- One shaft for a motor and the three pump impellers overhung on it: 2,800 rpm, 460 / 293 = 1.6 N m, about 200 N thrust toward the pump (estimate, to be tested).
- Datum: motor-side face of the front bearing, z = 0, positive toward the pump.
- Front bearing 6203, 17 mm bore, z = 0 to 12, takes the thrust; rear bearing 6201, 12 mm bore, z = −126 to −116.
- Rotor core: 17 mm bore, z = −93 to −31.
- Lip seals: 15 mm at z = 15.5 to 20.5; 11 mm at z = −135.5 to −128.5.
- Fan: 10 mm bore with one flat, z = −159 to −139, kept by a clip.
- Slinger: 14.6 mm bore, z = 23.
- Sliding water seal: for 12 mm, z = 37 to 45.
- Seal driver and impellers: bores 10.1 mm, 8.5 mm across flats, z = 58 to 95.8; spacer to 100.8, then washer and M8 locknut.
- The nut is tightened with the motor closed.
- Water to 80 °C at the pump end. 20,000 a year.

Nearly everything on this shaft has to slide on from one end or the other. It is therefore thickest at a 21.5 mm collar between rotor and front bearing, and steps down both ways. The collar stops the rotor on one side and passes the thrust to the front bearing on the other. A circlip groove locks that bearing.

The pump end runs in water, so the shaft is 316, turned from bar with its seats ground. The lip seal tracks are 15 and 11 mm, smaller than the bearing seats of 17 and 12 mm, so the bearings pass over them without scratching.

Two flats, 8.4 mm apart on 10 mm, drive the impellers. Even a round bar of only 8.4 mm would see 16 × 1,570 / (π × 8.4³) = 13 MPa. The nut clamps the stack against the step to 12 mm.

With the motor closed nobody can hold the rotor, so the tip has a 4 mm hexagon socket for a key.

CAD program (build123d, mm):

```python
"""Shaft. z = 0 is its tail, and the motor-side face of the front bearing lies at z = 162.5.

Sizes that end in _Y count from a point 9.5 mm beyond the tail, so that face is at 172.
"""

from build123d import *

FAN_Y = 33
CORE_Y = 79
CORE_LEN = 62
REAR_BEARING, REAR_BEARING_Y = (12, 32, 10), 46  # 6201
FRONT_BEARING, FRONT_BEARING_Y = (17, 40, 12), 172  # 6203
REAR_LIP = (11, 22, 7)
FRONT_LIP = (15, 30, 5)
FRONT_LIP_Y = 187.5
TAIL_Y, TAIL_D, TAIL_FLAT, ROTOR_SEAT_D, COLLAR_D = 9.5, 10, 4.2, 17, 21.5
SEAL_D, STACK_Y, STACK_D, STACK_FLATS, THREAD_Y, TIP_Y = 12, 230, 10, 8.4, 272.3, 285.5
TIP_KEY, TIP_BORE = 4, (4.1, 5.5)  # a hexagon key holds the shaft against its nut
CLIP_GROOVE_D, FAN_GROOVE_D, GROOVE_W, FAN_CLIP_Y = 16.2, 8, 1.1, 11.8
SLINGER_Y = 195
UP = (Align.CENTER, Align.CENTER, Align.MIN)
CUT = Mode.SUBTRACT


def turned(*points, mode=Mode.ADD):
    """Revolves an outline of (radius, z) about z."""
    with BuildSketch(Plane.XZ) as section:
        Polygon(*points, align=None)
    revolve(section.sketch, Axis.Z, mode=mode)


def make_ring(outside, bore, height):
    with BuildPart() as ring:
        Cylinder(outside / 2, height, align=UP)
        Hole(bore / 2)
    return ring.part


CLIP_Y = FRONT_BEARING_Y + FRONT_BEARING[2]
SHAFT_STEPS = [(TAIL_D, FAN_Y, 0.5), (REAR_LIP[0], REAR_BEARING_Y - 1, 0.5), (REAR_BEARING[0] + 0.01, REAR_BEARING_Y + REAR_BEARING[2], 0.5), (16, CORE_Y - 2, 0.3),
               (ROTOR_SEAT_D + 0.05, CORE_Y + CORE_LEN, 0.5), (COLLAR_D, FRONT_BEARING_Y, 0.3), (FRONT_BEARING[0] + 0.01, FRONT_LIP_Y - 1, 0.3), (FRONT_LIP[0], SLINGER_Y + 3, 0.8),
               (SEAL_D, STACK_Y, 0.3), (STACK_D, THREAD_Y, 0.3), (8, TIP_Y, 0.9)]


def shaft_outline():
    """(radius, z) from tail to tip; each step has its lead-in on the side away from the collar."""
    points, start = [], TAIL_Y
    for d, end, lead in SHAFT_STEPS:
        if start < FRONT_BEARING_Y and not (points and d / 2 - lead < points[-1][0] + 0.1):  # a low step is all lead-in
            points += [(d / 2 - lead, start)]
        points += [(d / 2, start + lead * (start < FRONT_BEARING_Y))]
        points += [(d / 2, end - lead), (d / 2 - lead, end)] if end >= FRONT_BEARING_Y else [(d / 2, end)]
        start = end
    return [(r, y - TAIL_Y) for r, y in points]


with BuildPart() as shaft:
    turned((0, 0), *shaft_outline(), (0, TIP_Y - TAIL_Y))
    with Locations((0, 0, CLIP_Y - TAIL_Y)):
        add(make_ring(COLLAR_D, CLIP_GROOVE_D, GROOVE_W), mode=CUT)  # DIN 471
    with Locations((0, 0, FAN_CLIP_Y - TAIL_Y)):
        add(make_ring(COLLAR_D, FAN_GROOVE_D, GROOVE_W), mode=CUT)  # DIN 6799
    with Locations((0, TAIL_FLAT + 2, 0)):
        Box(TAIL_D, 4, FAN_Y - TAIL_Y, align=UP, mode=CUT)
    with Locations((0, 0, STACK_Y - TAIL_Y)), GridLocations(0, STACK_FLATS + 4, 1, 2):
        Box(STACK_D, 4, THREAD_Y - STACK_Y, align=UP, mode=CUT)
    with Locations((0, 0, TIP_Y - TAIL_Y)):
        Hole(TIP_BORE[0] / 2, TIP_BORE[1])
    with BuildSketch(Plane.XY.offset(TIP_Y - TAIL_Y)):
        RegularPolygon(TIP_KEY / 2, 6, major_radius=False)
    extrude(amount=-TIP_KEY, mode=CUT)

result = shaft.part
```
